- Collects the water of three pump cylinders at 69 bar and holds their outlet valves; 3,000 a year.
- Datum: centre of the rear face; x across, y up, depth forward (mm).
- At x = -40, 0, 40, Ø34.9 cylinders enter 9 deep. Valve seats of the same size follow, sealed by O-rings, then valve cages: flange Ø34.8 stopped at 18, body Ø22.5 reaching 34.
- Pressure pushes forward on each Ø35 pocket with 6.6 kN.
- Four M10 studs on 120 × 50 take this, 5 kN each. They stand 44 beyond the rear face, with 18 washers and nuts 8 high.
- Three 3/4 inch NPT ports (ASME B1.20.1), all joined: two facing forward at x = ±40, depth 58; one facing up at x = 0, y = 35, depth 32.
- Water up to 60 °C, weather outside.

At 69 bar the walls must be dense, so I hot-forge the body in CW617N brass instead of casting it, then machine and plate it. The die parts at 32 mm depth, through the top port's axis, and the sides have 1.5° of draft.

Behind the mouth's lead-in the thinnest pocket wall is 3.4 mm: 6.9 × 35 / (2 × 3.4) = 36 MPa.

The studs stand outside the pockets, so their pull bends four ears. Sharp corners at the ears' roots would concentrate that stress. The ears therefore blend into the body with R6 along the root and R4 in front, and the nut seats are milled with an R2.3 corner.

Behind each pocket a 27 mm room, which ends 38 mm from the rear face, leaves water space round the cage. A gallery 12 mm wide joins the rooms. It is cut from inside them, so no outside hole needs plugging. The ports are taper-bored and threaded on a lathe.

CAD program (build123d, mm):

```python
"""Discharge manifold."""

from functools import cache
from math import atan2, degrees, radians, tan
from build123d import *

PITCH = 40
LANES = (-PITCH, 0, PITCH)
STUD_GRID = (120, 50)
DRAFT = 1.5
FORGE_STOCK = 1.2
M10_CLEAR = 11
LEAD_IN = 1.2
CASE_FRONT = 195
BLEND = 3
INLET_L = 44
PIPE_TAPER, PIPE_HEIGHT, PIPE_TURNS = 1 / 16, 0.75, 8  # NPT, ASME B1.20.1: taper, the thread's height in pitches, turns in a port
POCKET_D, CYLINDER_L = 35, 50
CYLINDER_IN = 9
CYLINDER_X = CASE_FRONT + INLET_L - CYLINDER_IN
HEAD_X = CYLINDER_X + CYLINDER_L - CYLINDER_IN
HEAD_L, HEAD_PARTING, EAR_L, EAR_D, HEAD_LOBE, HEAD_BARREL, HEAD_CHEEK, BAND_H = 58, 32, 31, 22.5, 44, 39, 67, 7
CHEEK_W, CHEEK_FRONT, EAR_BLEND, COVE_D, COVE_R = 16, 33.5, 6, 41, 4  # the ears carry the studs' pull, and blend into the lobes
EAR_SPOT, EAR_SPOT_R, EAR_SPOT_GRID = 29, 2.3, (123, 54)  # a nut's seat has a round corner at the ear's root, and runs out over its rim
PORT_THREAD, PORT_PITCH, PORT_DRILL, PORT_DRILL_DEEP = 25.117, 1.814, 23, 30  # 3/4 inch NPT (pipe 26.67), by its pitch diameter at the face
PORT_BOSS, PORT_TOP = 36, 35
VALVE_ROOM_D, VALVE_ROOM_L, CROSSWAY_D, CROSSWAY_W, CROSSWAY_REACH = 27, 38, 26, 12, 9
SEAT_L = 7.5
SEAT_NOSE = 1.5
CROSSWAYS = [(-PITCH, CROSSWAY_REACH - PITCH), (-CROSSWAY_REACH, CROSSWAY_REACH), (PITCH - CROSSWAY_REACH, PITCH)]
SEAT_X = CYLINDER_X + CYLINDER_L
VALVE_X = SEAT_X + SEAT_L + SEAT_NOSE
UP = (Align.CENTER, Align.CENTER, Align.MIN)
DOWN = (Align.CENTER, Align.CENTER, Align.MAX)
STUDS = [(s * STUD_GRID[0] / 2, t * STUD_GRID[1] / 2) for s in (-1, 1) for t in (-1, 1)]
EAR_SPOTS = [(s * EAR_SPOT_GRID[0] / 2, t * EAR_SPOT_GRID[1] / 2) for s in (-1, 1) for t in (-1, 1)]
CYLINDERS = [(y, 0) for y in LANES]


def slope(angle):
    return tan(radians(angle))


def outline(*corners):
    """Half the section of a round piece, from its corners as (diameter, height)."""
    return Face(Wire.make_polygon([(d / 2, 0, z) for d, z in corners]))


def pipe_groove(d, pitch, first, last, way):
    """The groove of a 60 degree taper thread, between two turns counted from z = 0, where its pitch diameter is d; way is +1 in a port and -1 on a plug."""
    z, h = first * pitch, PIPE_HEIGHT * pitch
    start, mouth = d + z * PIPE_TAPER, h + 0.14  # the groove's open side lies a little beyond the crests
    narrow, wide = pitch / 4 - h / 2 * slope(30), pitch / 4 + mouth / 2 * slope(30)
    helix, n = Edge.make_helix(pitch, (last - first) * pitch, start / 2, (0, 0, z), angle=degrees(atan2(PIPE_TAPER, 2))), round(last - first)
    with BuildPart() as cut:
        sweep(outline((start + way * h, z - narrow), (start + way * h, z + narrow), (start - way * mouth, z + wide), (start - way * mouth, z - wide)),
              Wire([helix.trim(k / n, (k + 1) / n) for k in range(n)]), is_frenet=True)
    return cut.part


def pipe_bore(d, pitch, drill):
    """A port's countersink and taper, down to where it runs out in the drilled hole, as (diameter, height)."""
    minor = d - PIPE_HEIGHT * pitch
    return [(d + pitch, 0), (minor - pitch * PIPE_TAPER, -pitch), (drill, (drill - minor) / PIPE_TAPER)]


def pipe_port(d, pitch, drill, deep):
    """A drilled, taper-bored and threaded port below z = 0."""
    with BuildPart() as port:
        revolve(outline((0, 0), *pipe_bore(d, pitch, drill), (drill, -deep), (0, -deep)), Axis.Z)
        add(pipe_groove(d, pitch, -PIPE_TURNS, 1, 1))
    return port.part


def seal_bore(d, deep, lead=LEAD_IN):
    """A flat-bottomed bore above z = 0, with a 30 degree lead-in for what is pressed into it."""
    return Solid.revolve(outline((0, 0), (d + 2 * lead * slope(30), 0), (d, lead), (d, deep), (0, deep)), 360, Axis.Z)


@cache
def head_forging():
    """The discharge manifold as forged, parted at z = HEAD_PARTING; z = 0 is its rear face."""
    parting, rear, front = Plane.XY.offset(HEAD_PARTING), -FORGE_STOCK, HEAD_L + FORGE_STOCK
    r, lean = HEAD_BARREL / 2, (HEAD_PARTING - rear) * slope(DRAFT)
    with BuildPart() as head:
        with BuildSketch(Plane.YZ):
            with BuildLine():
                Polyline((r, HEAD_PARTING), (r - lean, rear), (lean - r, rear), (-r, HEAD_PARTING))
                RadiusArc((-r, HEAD_PARTING), (r, HEAD_PARTING), r)
            make_face()
        extrude(amount=PITCH, both=True)
        with BuildPart(mode=Mode.PRIVATE) as port:
            with BuildSketch(Plane.XZ):
                with BuildLine():
                    Polyline((HEAD_LOBE / 2, HEAD_PARTING), (HEAD_LOBE / 2 - lean, rear), (0, rear), (0, front), (PORT_BOSS / 2, front))
                    RadiusArc((PORT_BOSS / 2, front), (HEAD_LOBE / 2, HEAD_PARTING), -2 * HEAD_L)
                make_face()
            revolve(axis=Axis.Z)
        with PolarLocations(PITCH, 2):
            add(port.part)
        fillet(head.edges(Select.NEW).filter_by(lambda e: e.center().Z > 0), BLEND)
        with Locations((0, 2, HEAD_PARTING)):
            Cone(PORT_BOSS / 2 + 0.3, PORT_BOSS / 2, PORT_TOP - 2, rotation=(-90, 0, 0), align=UP)
        fillet(head.edges(Select.NEW), 2 * BLEND)
        with Locations((0, PORT_TOP, HEAD_PARTING)):
            Cone(PORT_BOSS / 2, 0, 2 * FORGE_STOCK, rotation=(-90, 0, 0), align=UP)
        with BuildSketch(parting) as cheeks:
            with Locations(*STUDS):
                Circle(EAR_D / 2)
            with GridLocations(2 * HEAD_CHEEK - CHEEK_W, 0, 2, 1):
                Rectangle(CHEEK_W, STUD_GRID[1] - 4)
            with PolarLocations(PITCH, 2):
                Circle(HEAD_LOBE / 2 - 0.3)
            fillet(cheeks.vertices().filter_by(lambda v: abs(abs(v.X) - HEAD_CHEEK) < 0.01), 8)
            fillet(cheeks.vertices().filter_by(lambda v: PITCH < abs(v.X) < STUD_GRID[0] / 2 and abs(v.Y) > 1), EAR_BLEND)
        extrude(cheeks.sketch, 2 * rear - HEAD_PARTING, taper=DRAFT)
        split(bisect_by=Plane.XY.offset(rear))
        with BuildPart(mode=Mode.PRIVATE) as cove:
            with BuildSketch(Plane.XZ), Locations((COVE_D / 2, CHEEK_FRONT)):
                RectangleRounded(2 * CHEEK_W, CHEEK_W, COVE_R, align=Align.MIN)
            revolve(axis=Axis.Z)
        with BuildPart():
            extrude(cheeks.sketch, COVE_R + 2, taper=20)
            with PolarLocations(PITCH, 2):
                add(cove.part, mode=Mode.SUBTRACT)
        with BuildSketch(parting):
            Circle(HEAD_LOBE / 2 - 0.3)
        extrude(amount=rear - HEAD_PARTING, taper=DRAFT)
        with BuildSketch(Plane.XY.offset(HEAD_PARTING + r - 2)):
            Rectangle(2 * PITCH, BAND_H + 1)
        extrude(amount=3, taper=15)
    return head.part


with BuildPart() as head:
    add(head_forging())
    Box(200, 100, HEAD_L, align=UP, mode=Mode.INTERSECT)
    with Locations(*CYLINDERS):
        add(seal_bore(POCKET_D, VALVE_X - HEAD_X), mode=Mode.SUBTRACT)
        Cylinder(VALVE_ROOM_D / 2, VALVE_ROOM_L, align=UP, mode=Mode.SUBTRACT)
    with BuildSketch(Plane.XY.offset(VALVE_ROOM_L - 1)):  # the gallery, undercut from the three valve rooms
        for start, end in CROSSWAYS:
            SlotCenterPoint(((start + end) / 2, 0), (end, 0), CROSSWAY_D)
    extrude(amount=-CROSSWAY_W, mode=Mode.SUBTRACT)
    with BuildPart(mode=Mode.PRIVATE) as spot:
        Cylinder(EAR_SPOT / 2, HEAD_L, align=UP)
        fillet(spot.edges().sort_by(Axis.Z)[0], EAR_SPOT_R)
    with Locations(*[(*at, EAR_L) for at in EAR_SPOTS]):
        add(spot.part, mode=Mode.SUBTRACT)
    with Locations(*[(*at, EAR_L) for at in STUDS]):
        Cylinder(M10_CLEAR / 2, EAR_L, align=DOWN, mode=Mode.SUBTRACT)
    for port in ((-PITCH, 0, HEAD_L), (PITCH, 0, HEAD_L), Pos(0, PORT_TOP, HEAD_PARTING) * Rot(-90, 0, 0)):
        with Locations(port):
            Cylinder(PORT_BOSS / 2 + 1, 3 * FORGE_STOCK, align=UP, mode=Mode.SUBTRACT)
            add(pipe_port(PORT_THREAD, PORT_PITCH, PORT_DRILL, PORT_DRILL_DEEP), mode=Mode.SUBTRACT)

result = head.part
```
